- Top of a spray stem that hangs under a drone's motor mount. It takes liquid from a hose and passes it down to the nozzles.
- Datum: the seat on the mount's underside; z up along the stem, which leans 12°.
- Mount: a 12 mm hole, 9 mm or more deep, with an M4 clearance hole across it at z = 4.8, square to the line towards the aircraft's centre. The seat's recess is 16 mm wide.
- The pod's plastic shell crosses the stem 2 to 4 mm under the seat, with a 19 mm hole.
- Below: an aluminium tube 16 × 1.5 mm, its top at z = -56.
- Hose: 8 mm, comes from the aircraft's centre and from above. Its tail has an M6 thread, 6 mm long, and is tightened with an 8 mm socket.
- Liquid at 3.5 bar. A stalk may push with 20 N at the nozzles, 230 mm down.
- 1,200 a year.

The cross hole decides how the head is held: a plain spigot, 11.95 mm thick and 9 mm long, with an M4 thread across it. One screw then keeps the stem up and turns the hose port towards the aircraft's centre.

I turn the head from 6061 bar. A neck of 15.8 mm passes the pod's shell, and below it the body widens to 22 mm to make room for the port. The port points up and inward at 45°, in line with the arriving hose. Its 13 mm spot face lets the socket reach the tail.

A 6 mm way is drilled from below and ends at the port, so no liquid can reach the mount. The tube is bonded 18 mm deep in a 16.1 mm socket.

A 20 N push at 230 mm makes 4.6 N m. The weakest place is the spigot at its cross hole, with about 80 mm³ in the worse direction: 58 MPa, about a fifth of the yield strength.

CAD program (build123d, mm):

```python
"""Stem head."""

import math
from build123d import *

LEAD_IN = 0.5
STUD_D, STUD_PLAY, STUD_L, STUD_SCREW_Z = 12, 0.05, 9, 4.8  # a plain spigot; a cross screw holds it and turns the hose tail to the arm
HEAD_NECK, HEAD_D, HEAD_L, HEAD_WAIST, HEAD_WAY, HEAD_SOCKET = (15.8, 9), 22, 74, 19, 6, 18
PORT_Z, PORT_ANGLE, PORT_SEAT, PORT_SEAT_D, PORT_D, PORT_THREAD = -48, 45, 10, 13, 6, 7.5  # the seat has room for the hose tail's 8 mm socket
STEM_D = 16


def tan(degrees):
    return math.tan(math.radians(degrees))


def outline(corners, plane=Plane.XY):
    """A closed outline through corners (u, v) or (u, v, radius)."""
    with BuildSketch(plane) as sketch:
        Polygon(*[c[:2] for c in corners], align=None)
        for u, v, *radius in corners:
            if radius and radius[0]:
                fillet(sketch.vertices().sort_by_distance((u, v, 0))[0], radius[0])
    return sketch.sketch


def disc(diameter, plane):
    with BuildSketch(plane) as sketch:
        Circle(diameter / 2)
    return sketch.sketch


def turned(profile):
    """The half section of a round piece, from (diameter, z) corners."""
    return outline([(d / 2, z, *r) for d, z, *r in profile], Plane.XZ)


def bore(diameter, start, way, depth, mode=Mode.SUBTRACT):
    """A round hole, or with Mode.ADD a round boss, in the piece that is being built."""
    extrude(disc(diameter, Plane(start, z_dir=way)), depth, dir=way, mode=mode)


def drilled(diameter, start, way, depth):
    """A blind hole that ends in the drill's point."""
    section = turned([(0, 0), (diameter, 0), (diameter, depth), (0, depth + diameter / 2 / tan(59))])
    revolve(Plane(start, z_dir=way) * section, Axis(start, way), mode=Mode.SUBTRACT)


UP = (0, 0, 1)
FORE = (0, 1, 0)
STEM_PORT = Pos(0, 0, PORT_Z) * Rot(0, -PORT_ANGLE, 0) * Pos(0, 0, PORT_SEAT)
HEAD_STUD = [(STUD_D - STUD_PLAY - 2 * LEAD_IN, STUD_L), (STUD_D - STUD_PLAY, STUD_L - LEAD_IN), (STUD_D - STUD_PLAY, 0),
             (HEAD_NECK[0], 0), (HEAD_NECK[0], -HEAD_NECK[1]), (HEAD_D, -HEAD_NECK[1] - 6)]
HEAD_BODY = [(HEAD_D, PORT_Z - 2), (HEAD_WAIST, -HEAD_L)]

with BuildPart() as head:
    revolve(turned([(0, STUD_L), *HEAD_STUD, *HEAD_BODY, (0, -HEAD_L)]), Axis.Z)
    bore(4, (0, -STUD_D / 2, STUD_SCREW_Z), FORE, STUD_D)
    bore(STEM_D + 0.1, (0, 0, -HEAD_L), UP, HEAD_SOCKET)
    drilled(HEAD_WAY, (0, 0, -HEAD_L), UP, HEAD_L + PORT_Z)
    port = Plane(STEM_PORT)
    bore(PORT_SEAT_D, port.origin, port.z_dir, HEAD_D)
    drilled(PORT_D - 1, port.origin, -port.z_dir, PORT_SEAT)
    bore(PORT_D, port.origin, -port.z_dir, PORT_THREAD)

result = head.part
```
